We need the iron core of a hoist's brushless motor: 1.43 N m at 3,000 rpm, fed at 200 Hz. All sizes are from the motor's axis.

Inside it turns an eight-pole rotor, 47 mm across its magnets and 45 mm long, whose laminated core is 41 mm across. Outside is a cast aluminium housing with an 85 mm bore and a step that locates the core's end. The housing gets hot in use, and the core must neither turn nor slip. A 4 mm spring pin, 12 mm long, can go into the joint, with its centre 43.4 mm from the axis.

Twelve coils, one to a tooth, have 72 turns of 0.5 mm wire each. They are wound in place by a needle 1.5 mm across, over 0.25 mm of insulation, and a 2 mm lane must stay free between neighbours.

Volume is 4,000 a year.

At 200 Hz a solid core would heat itself with eddy currents. I stack 45 / 0.5 = 90 laminations of M400-50A, stamped and interlocked in one die. The 48 mm bore leaves a 0.5 mm air gap, and its slug yields the 41 mm rotor lamination.

The teeth are 6.5 mm wide with parallel sides, so the slots widen outward. Beside each tooth that leaves about 34 mm² for 72 × 0.196 = 14 mm² of copper. The yoke is at least 5.3 mm thick, more than the half tooth whose flux it carries. Shoes 10 mm wide hold the turns in and leave mouths of 2.5 mm for the needle.

The outside is ground to 85.09 mm and shrunk into the warm housing. Aluminium grows faster than steel, so this grip is lost when both are 0.09 / (85 × 0.000011) = 96 K hotter. A groove for the pin then stops the core from turning. It runs the full length, since all laminations are alike.

The model, in build123d:

```python
"""Stator core."""

from math import atan2, cos, degrees, hypot, radians, sin
from build123d import *

def polar(radius, angle, centre=(0, 0)):
    return (centre[0] + radius * cos(radians(angle)), centre[1] + radius * sin(radians(angle)))


def heading(a, b):
    return degrees(atan2(b[1] - a[1], b[0] - a[0]))


STATOR_D, STATOR_BORE, STACK_X = 85, 48, (-17, 28)
STACK = STACK_X[1] - STACK_X[0]
STATOR_SHRINK, STATOR_PIN, STATOR_KEY = 0.09, (4, 12), (-43.4, 0)  # a spring pin in the joint holds the stator when the housing is hot
SLOTS, TOOTH_W, SHOE_W, SLOT_FLOOR, SLOT_R, COIL_R = 12, 6.5, 10, 36.75, 0.5, (26.5, 35.5)
LINER_T = 0.25
SHOE_R, SLOT_HALF = COIL_R[0] - LINER_T, 180 / SLOTS
CUT = Mode.SUBTRACT


def figure(*corners):
    """A polygon; a third number rounds that corner."""
    with BuildSketch() as outline:
        with BuildLine():
            Polyline([c[:2] for c in corners], close=True)
        make_face()
        for c in corners:
            if len(c) > 2:
                fillet(outline.vertices().sort_by_distance(c[:2])[0], c[2])
    return outline.sketch


def slot_wall(lip, less=0):
    """The corners of a slot that lies along +x, from one shoe's side at the radius lip round to the other's; less draws the wall in."""
    flank, shoe, side, inside = TOOTH_W / 2 + less, SHOE_R + less, SHOE_W / 2 + less, SLOT_R - less
    root = (SLOT_FLOOR - less - flank * sin(radians(SLOT_HALF))) / cos(radians(SLOT_HALF))
    on_tooth = [(lip, side), (shoe, side, LINER_T + less), (shoe, flank, inside), (root, flank, inside)]
    return [(*polar(hypot(u, v), s * (heading((0, 0), (u, v)) - SLOT_HALF)), *r) for s in (1, -1) for u, v, *r in on_tooth[::s]]


stock = 0

slot = figure(*slot_wall(STATOR_BORE / 2 - 1))
with BuildPart() as core:
    with BuildSketch():
        Circle((STATOR_D + STATOR_SHRINK) / 2 + stock)
        with Locations(STATOR_KEY):
            Circle(STATOR_PIN[0] / 2, mode=CUT)
        with PolarLocations(0, SLOTS, SLOT_HALF):
            add(slot, mode=CUT)
        Circle(STATOR_BORE / 2, mode=CUT)
    extrude(amount=STACK)

result = core.part
```
